Eight coils of 0.6 mm wire are wound straight on to a motor's steel stator, 33 mm long, and two of these parts, pushed in from both ends, must keep wire and steel apart at 55 V and about 128 °C; that makes 12,000 a year. From the stator's end face and axis, the poles are 5 mm wide every 45°, the backs of their 11.7 mm wide shoes lie at 19.6 mm, the yoke begins at 25.5 mm, and each coil is 3.5 mm thick. At one end of the stator, a ring-shaped circuit board rests on the part 5.4 mm above the end face and may fit one way only; through it pass sixteen square pins, 0.64 x 6.5 mm, 23.5 mm along each pole and 8.2 mm to both sides, which this part holds for the wire ends. The other end has neither board nor pins, and there the motor's end bell leaves 6.6 mm of height.

Heat and thin walls together point to glass-filled nylon, injection moulded. One shape serves both ends of the stator, so one mould is enough.

Eight slot liners, 0.85 mm thick, reach 16.3 mm into the stack. That leaves 0.4 mm between the tips of the two parts, so both seat on the end faces. The liners' inner and outer faces lean the same way by half a degree, which keeps the wall even and lets the part leave the mould. Only under the pins' posts, where the mould's other half shapes the inside, does the inner face lean the other way, and the wall grows to 1.1 mm at the end face.

The corners inside the slots are rounded, but they run along the wire and do little for it. Every turn is bent round the edges over the ends of the poles, which could cut its enamel if they were sharp. So these have a radius of 0.5 mm: the wire bends round 1 mm, more than its own 0.6 mm, and about 1 mm of wall stays over the steel's edge.

Above the stack, two walls 5.4 mm high hold the end turns. These reach 0.85 + 3.5 = 4.35 mm, so the board clears them by about 1 mm. In the outer corner of each slot, between two coils, a post carries two pins, or none at the end without the board. Its 0.8 mm round holes are smaller than the pins' 0.9 mm diagonal, so the corners bite. Three unevenly spaced keys, 0.8 mm high, place the board.

CAD program (CadQuery, mm):

```python
"""Insulator. Eight slot liners below z = 0, which is the end of the stack; above it a bobbin for the end turns, with terminal posts, and keys for the junction board."""

import math
import cadquery as cq

SHEET = 0.5
STATOR_SHEETS = 66
STACK = STATOR_SHEETS * SHEET
POLES = 8
POLE_W = 5
SHOE_BACK = 19.6
YOKE_AT = 25.5
SLOT_R = 0.25
LINER = 0.85
LINER_PLAY = 0.1
LINER_LENGTH = STACK / 2 - 0.2
LINER_LIP = 6.6
LINER_R = 0.5
BOBBIN_FLOOR = LINER
BOBBIN_H = 5.4
BEND_R = 0.5  # under the wire, over the ends of the poles
POST_AT = (22.2, 7.1)  # along a pole and beside it
POST_H = 3.2
TERMINALS = [(-8.2, 23.5), (8.2, 23.5)]
TERMINAL_HOLE = (0.8, 2.4)
BOARD_KEYS = [0, 180, 225]
BOARD_KEY = (24.7, 3, 0.8)  # from the axis, width and height
DRAFT = 0.5


def turned(point, angle):
    """The point (x, y), turned about the origin."""
    c, s = math.cos(math.radians(angle)), math.sin(math.radians(angle))
    return (point[0] * c - point[1] * s, point[0] * s + point[1] * c)


def slope(angle):
    return math.tan(math.radians(angle))


def drafted(sketch, start, end, angle):
    """The sketch laid at z = start and drawn to z = end, narrowing by the draft angle."""
    return cq.Workplane("XY", origin=(0, 0, start)).placeSketch(sketch).extrude(end - start, taper=angle)


def outline(points):
    """A closed outline through (u, v) or (u, v, corner radius)."""
    corners = [p[:2] for p in points]
    sketch = cq.Sketch().polygon([*corners, corners[0]])
    for u, v, radius in (p for p in points if len(p) > 2):
        sketch = sketch.reset().vertices(cq.selectors.NearestToPointSelector((u, v, 0))).fillet(radius)
    return sketch.reset()


def rectangle(u0, u1, v0, v1):
    return outline([(u0, v0), (u1, v0), (u1, v1), (u0, v1)])


def octagon(flat):
    return outline([turned((flat, flat * slope(180 / POLES)), 360 / POLES * k) for k in range(POLES)])


def at_next_pole(points):
    """The outline points beside the pole on +x, mirrored to the facing side of the next pole."""
    return [(*turned((u, -v), 360 / POLES), *radius) for u, v, *radius in points[::-1]]


def slot(inset, lip, mouth, radius, start, end):
    """One winding slot, between the pole on +x and the next: its middle, open from the mouth to the yoke, and a pocket beside each pole."""
    back, side, yoke = SHOE_BACK + inset, POLE_W / 2 + inset, YOKE_AT - inset
    near = [(mouth, lip), (yoke, lip)]
    middle = [*near, (yoke, yoke * slope(180 / POLES), radius), *at_next_pole(near)]
    pocket = [(back, side, radius), (yoke, side, radius), (yoke, lip + 1), (back, lip + 1)]
    return (
        drafted(outline(middle), start, end, DRAFT)
        .union(drafted(outline(pocket), start, end, DRAFT))
        .union(drafted(outline(at_next_pole(pocket)), start, end, DRAFT))
    )


def slot_corner(back, top):
    """The wedge between two coils in a slot's outer corner, out to back along their poles, and from the liner's end up to z = top."""
    front, side = POST_AT
    near = [(front - 1, side), (back, side)]
    wedge = outline([*near, (back, back * slope(180 / POLES)), *at_next_pole(near)])
    coils = octagon(front + (top + LINER_LENGTH) * slope(DRAFT))
    return drafted(wedge, -LINER_LENGTH, top, DRAFT).cut(drafted(coils, top, -LINER_LENGTH, DRAFT))


def winding_room():
    """The inside of one slot liner with its mouth, which narrows toward the middle of the stack; a terminal post overhangs its outer corner."""
    inset = LINER_PLAY + LINER - BOBBIN_H * slope(DRAFT)
    room = slot(inset, LINER_LIP, SHOE_BACK - 1.5, LINER_R, BOBBIN_H, -LINER_LENGTH)
    return room.cut(slot_corner(YOKE_AT + 1, POST_H))


def pole_end():
    """The floor over one pole's end, rounded where each turn bends down into the slots; its steep flanks run out in the liners' sides."""
    side, low = POLE_W / 2 + LINER_PLAY + LINER, BOBBIN_FLOOR - 2
    top, foot = side - 0.1, side + 0.25
    profile = outline([(-foot, low), (foot, low), (top, BOBBIN_FLOOR, BEND_R), (-top, BOBBIN_FLOOR, BEND_R)])
    return cq.Workplane("YZ").placeSketch(profile).extrude(YOKE_AT)


def terminal_holes():
    d, depth = TERMINAL_HOLE
    points = [turned(p, 360 / POLES * k) for k in range(POLES) for p in TERMINALS]
    return cq.Workplane("XY", origin=(0, 0, POST_H)).pushPoints(points).circle(d / 2).extrude(-depth)


def about_axis(part, angle):
    return part.rotate((0, 0, 0), (0, 0, 1), angle)


inner, outer, (key, key_w, key_h) = SHOE_BACK + LINER_PLAY, YOKE_AT - LINER_PLAY, BOARD_KEY
pole_angles = [360 / POLES * k for k in range(POLES)]
liner = slot(LINER_PLAY, LINER_LIP + 0.5, inner, SLOT_R + 0.1, 0, -LINER_LENGTH)
over_pole = drafted(
    rectangle(inner + LINER + 0.05, outer - LINER - 0.05, -POLE_W, POLE_W), BOBBIN_H, -LINER, DRAFT
).cut(pole_end())
room = winding_room()
corner = slot_corner(outer - LINER - LINER_LENGTH * slope(DRAFT), 0)
board_key = drafted(rectangle(key, outer, -key_w / 2, key_w / 2), BOBBIN_H, BOBBIN_H + key_h, DRAFT)

insulator = drafted(octagon(outer + 0.1), 0, BOBBIN_H, DRAFT)
for angle in pole_angles:
    insulator = insulator.union(about_axis(liner, angle))
insulator = insulator.cut(drafted(octagon(SHOE_BACK), BOBBIN_H, 0, DRAFT))
for angle in pole_angles:
    for space in (over_pole, room, corner):
        insulator = insulator.cut(about_axis(space, angle))
insulator = insulator.cut(terminal_holes())
for angle in BOARD_KEYS:
    insulator = insulator.union(about_axis(board_key, angle))

result = insulator
```
